The swing drive of a classroom robot sits between a 210 mm square base plate and a 206 mm square deck, whose top is 100 mm above the plate. This part closes the rear half of that space and meets a front cover halfway along the sides. Measured from the middle of its lower edge, the corner pillars offer M4 threads 95 mm to each side, 24 and 64 mm up; the pillars are 16 mm square. It also carries the robot's connections: four cable sockets with M20 threads, 23 mm nuts and plugs 23 mm across, and four air unions with M10 threads and 16 mm nuts. Students plug and unplug these by hand. The maker needs 100 a year.

Half a square box is a U, so one sheet with two bends does it. I use DC01 steel, 1.5 mm thick, laser-cut, folded and painted black. The laser cuts every opening in the same pass, so the eight connector holes need no extra set-up.

The web spans the 206 mm deck and the sides run forward to 0.5 mm short of the middle. With a front cover made the same way, the seam is 1 mm, which takes up folding errors. The cover is 100 mm high, from the base plate to the deck's top. Inside it is 206.6 mm wide, which leaves 0.3 mm of play on each side of the deck: at 206 mm, the same as the deck, paint and folding errors could leave it too narrow to go on. At 209.6 mm outside it still stands within the base plate. The front cover needs the same 206.6 mm, to go on and to line up with this one at the seam; I ask its designer for it.

The sockets stand in a row 68 mm up, at a pitch of 33 mm. That leaves 10 mm between the plugs for fingers. The unions sit 28 mm below them, one under each socket. Connector holes have 0.4 mm of clearance. Four 4.5 mm holes take the M4 screws.

The part in build123d (millimetres):

```python
"""Rear cover, its web laid flat: y is up and z points out to the rear, from the middle of the web's lower edge on its inside."""

import math
from build123d import *

CLEARANCE = {3: 3.4, 4: 4.5, 5: 5.5, 6: 6.6, 8: 9}
PILLAR_W, PILLAR_L, PILLAR_AT, PILLAR_HOLES = 16, 88, 95, (24, 64)
DECK_W, DECK_T = 2 * PILLAR_AT + PILLAR_W, 12
COVER_T = 1.5
COVER_H = PILLAR_L + DECK_T
COVER_SEAM = 0.5
COVER_PLAY = 0.3  # on each side of the deck, for paint and folding errors
INLET_X, INLET_D, INLET_Z, UNION_D, UNION_Z = (66, 33, 0, -33), 20, 68, 10, 40  # the rear cover's GX20 sockets, and the air unions under them
SHEET_R = 2


def fold(start, end, angle, t, r, sheet=Plane.XY):
    """Bends the sheet that lies right of the edge start-end, up if the angle is positive. Gives the flange's plane: x along the edge, y outward."""
    a, b = sheet.from_local_coords(start), sheet.from_local_coords(end)
    edge = Plane(a, b - a, sheet.z_dir)
    axis = Axis(edge.from_local_coords((0, 0, t + r if angle > 0 else -r)), edge.x_dir * math.copysign(1, angle))
    add(Solid.revolve(Face(Wire.make_polygon([a, b, b + edge.z_dir * t, a + edge.z_dir * t])), abs(angle), axis))
    tip = Face.make_rect(1, 1, edge).rotate(axis, abs(angle))
    return Plane(tip.center(), edge.x_dir, tip.normal_at())


inlets = [(INLET_D, INLET_Z), (UNION_D, UNION_Z)]

half = DECK_W / 2 + COVER_PLAY - SHEET_R
with BuildPart() as part:
    with BuildSketch():
        Rectangle(2 * half, COVER_H, align=(Align.CENTER, Align.MIN))
        with Locations(*[(x, y) for x in (-PILLAR_AT, PILLAR_AT) for y in PILLAR_HOLES]):
            Circle(CLEARANCE[4] / 2, mode=Mode.SUBTRACT)
        for d, z in inlets:
            with Locations(*[(-x, z) for x in INLET_X]):
                Circle(d / 2 + 0.2, mode=Mode.SUBTRACT)
    extrude(amount=COVER_T)
    for start, end in (((-half, 0), (-half, COVER_H)), ((half, COVER_H), (half, 0))):
        with BuildSketch(fold(start, end, -90, COVER_T, SHEET_R)):
            Rectangle(COVER_H, half - COVER_PLAY - COVER_SEAM, align=Align.MIN)  # the play widens the web only
        extrude(amount=COVER_T)

result = part.part
```
